Design the hook that keeps a circuit breaker closed. Coordinates run from its own 12 mm pivot pin, first toward the operator, then up. It must hold down a roller, 21 in diameter and 12.8 wide, whose centre is at (-21.3, 55.4) when closed and which pushes up with 2,100 N. The roller arrives from (-21.4, 97), where it stands while the breaker is open, on a 66 mm arm about (-84, 76) while the hook may still be bouncing, so any catch within 8 mm of overlap must pull itself home. The pivot pin sits in a latch that swings 8 degrees about (31, -35) to trip. A fixed 12 mm bar at (31, 1) is there to throw the hook off as that happens. A spring of 48 to 71 N, on a 6 mm post 33.5 from the pivot, draws the hook toward the roller. The latch leaves a slot 11 wide. 1,500 a year, 10,000 operations each.

Roller and bar both work on the hook's edge under load, so it is 16MnCr5, laser-cut from 10 mm plate and case-hardened. The bore and the face for the bar are ground afterwards, and the holding face is wire-cut.

That face decides whether the hook holds. At the seat it is undercut by 3 degrees, so the roller's push draws the hook in. A flat face would do this only near the seat. With the roller at the tip, 8 mm out, the push would pass about 5 degrees on the wrong side of the pivot and throw the hook off. Hollowed to a radius of 90 mm, the face still leans about 1 degree the right way there.

A lower arm reaches under the fixed bar. When the latch swings, the bar levers the hook off steel on steel, without waiting for a spring. Above the tip a horn follows the roller's path, so the hook rides on the roller while the breaker is open.

The model, in FreeCAD:

```python
"""Holding hook. Drawn engaged: its undercut face holds the holding roller down, and its arm lies under the stop bar. As the trip latch swings, the bar levers it off the roller, steel on steel,
with over two fifths of the swing to spare. The face is hollow, so that the roller draws the hook in wherever on it it lands. While the breaker is open, the horn rides on the roller."""

import FreeCAD as App
import Part
from FreeCAD import Vector
from math import acos, asin, atan2, cos, degrees, dist, radians, sin, tan


def polar(centre, radius, angle):
    return (centre[0] + radius * cos(radians(angle)), centre[1] + radius * sin(radians(angle)))


def heading(a, b):
    return degrees(atan2(b[1] - a[1], b[0] - a[0]))


def meet(a, ra, b, rb, side):
    """The point ra from a and rb from b, left (1) or right (-1) of the way from a to b."""
    d = dist(a, b)
    return polar(a, ra, heading(a, b) + side * degrees(acos((ra * ra + d * d - rb * rb) / (2 * ra * d))))


def seen_from(origin, point, turn=0):
    """A point in the coordinates of a piece that lies at origin, turned by turn."""
    return polar((0, 0), dist(origin, point), heading(origin, point) - turn)


GAP, WIPE = 11, 4
MAIN = (172, 132)
PIVOT = (70, 43)
LEVER_REAR = 70
LEVER_FRONT = 102
POLE_CRANK = 36
POLE_LINK = 65
DRIVE_CRANK = 55
DRIVE_LINK = 87
ROCKER = (172, 218)
ROCKER_ARM = 66
HOLDING_R = 10.5
PIN_D = 12
LEVER_TILT = degrees(asin((GAP + WIPE) / 2 / LEVER_REAR))
LEVER_PIN, LEVER_PIN_SHUT = (polar(PIVOT, LEVER_FRONT, a) for a in (LEVER_TILT, -LEVER_TILT))
CRANK_PIN, CRANK_PIN_SHUT = (meet(MAIN, POLE_CRANK, p, POLE_LINK, 1) for p in (LEVER_PIN, LEVER_PIN_SHUT))
MAIN_TURN = heading(MAIN, CRANK_PIN) - heading(MAIN, CRANK_PIN_SHUT)
DRIVE_PIN_SHUT = polar(MAIN, DRIVE_CRANK, -MAIN_TURN / 2)
ROLLER_SHUT = meet(ROCKER, ROCKER_ARM, DRIVE_PIN_SHUT, DRIVE_LINK, 1)
HOOK, HOOK_T, HOOK_LAP, HOOK_UNDERCUT, HOOK_HOLLOW_R = (256, 142), 10, 8, 3, 90
HOOK_FACE = heading(HOOK, ROLLER_SHUT) + HOOK_UNDERCUT
HOOK_SEAT = polar(ROLLER_SHUT, HOLDING_R, HOOK_FACE)
HOOK_HOLLOW = polar(HOOK_SEAT, -HOOK_HOLLOW_R, HOOK_FACE)
HOOK_TIP = polar(HOOK_HOLLOW, HOOK_HOLLOW_R, HOOK_FACE + degrees(HOOK_LAP / HOOK_HOLLOW_R))
ROLLER_SWEEP = ROCKER_ARM + HOLDING_R + 0.05
HOOK_TIP_OUT = meet(HOOK, dist(HOOK, HOOK_TIP), ROCKER, ROLLER_SWEEP, -1)
HOOK_SWING = heading(HOOK, HOOK_TIP) - heading(HOOK, HOOK_TIP_OUT)
TRIP = (287, 107)
STOP_ARM, STOP_BAR_D, STOP_HOLE_D = 36, 12, 17
STOP_BAR = polar(TRIP, STOP_ARM, 90)
TRIP_SWING = degrees((STOP_HOLE_D - STOP_BAR_D) / STOP_ARM)
HOOK_REST = polar(STOP_BAR, STOP_BAR_D / 2, TRIP_SWING / 2 - 90)
POST_D = 6
SPRING_EYE = (266, 174)


def outline(points):
    """The edges of an open line through corners (u, v) or rounded corners (u, v, radius)."""
    corners = [Vector(p[0], p[1], 0) for p in points]
    edges, start = [], corners[0]
    for k in range(1, len(corners)):
        corner = corners[k]
        if len(points[k]) > 2:
            radius = points[k][2]
            back, on = (corners[k - 1] - corner).normalize(), (corners[k + 1] - corner).normalize()
            half = back.getAngle(on) / 2
            first, last = corner + back * (radius / tan(half)), corner + on * (radius / tan(half))
            middle = corner + (back + on).normalize() * (radius / sin(half) - radius)
            edges.append(Part.LineSegment(start, first).toShape())
            edges.append(Part.Arc(first, middle, last).toShape())
            start = last
        else:
            edges.append(Part.LineSegment(start, corner).toShape())
            start = corner
    return edges


def arc(*points):
    return Part.Arc(*[Vector(p[0], p[1], 0) for p in points]).toShape()


def hole(d, place):
    return Part.makeCylinder(d / 2, HOOK_T + 2, Vector(place[0], place[1], -1))


heel, spine, (arm_root, shoulder, belly), arm_t, arm_ends = (-17, -15), 0.5, (56, 78, 45), 9, (-17, 2)
horn = ((7, 7), (4, 22), (0, 22), (0, 10))  # root, back, top and middle: outside the roller's path, and along it in degrees
here = lambda p: seen_from(HOOK, p)
swung = lambda p: seen_from(HOOK, p, -HOOK_SWING)
throat = here(polar(HOOK_SEAT, (ROLLER_SHUT[0] + HOLDING_R + 2 - HOOK_SEAT[0]) / sin(radians(HOOK_FACE)), HOOK_FACE - 90))
root, back, top, middle = (swung(polar(ROCKER, ROLLER_SWEEP + r, a)) for r, a in horn)
near, far = (here(polar(HOOK_REST, way, TRIP_SWING / 2)) for way in arm_ends)
tip, seat = here(HOOK_TIP), here(HOOK_SEAT)
hollow = here(polar(HOOK_HOLLOW, HOOK_HOLLOW_R, HOOK_FACE + degrees(HOOK_LAP / HOOK_HOLLOW_R) / 2))

edges = outline([seat, (*throat, HOLDING_R + 0.5), (throat[0], belly, 30), (*heel, 14), (far[0], far[1] - arm_t, 3), far, (*near, 4),
                 (spine, arm_root, 40), (spine, shoulder, 18), (*root, 12), (*back, 2), top])
edges += [arc(top, middle, tip), arc(tip, hollow, seat)]
part = Part.Face(Part.Wire(edges)).extrude(Vector(0, 0, HOOK_T))
part = part.cut(hole(PIN_D, (0, 0)))
part = part.cut(hole(POST_D, swung(SPRING_EYE)))

result = part
Part.show(result)
```
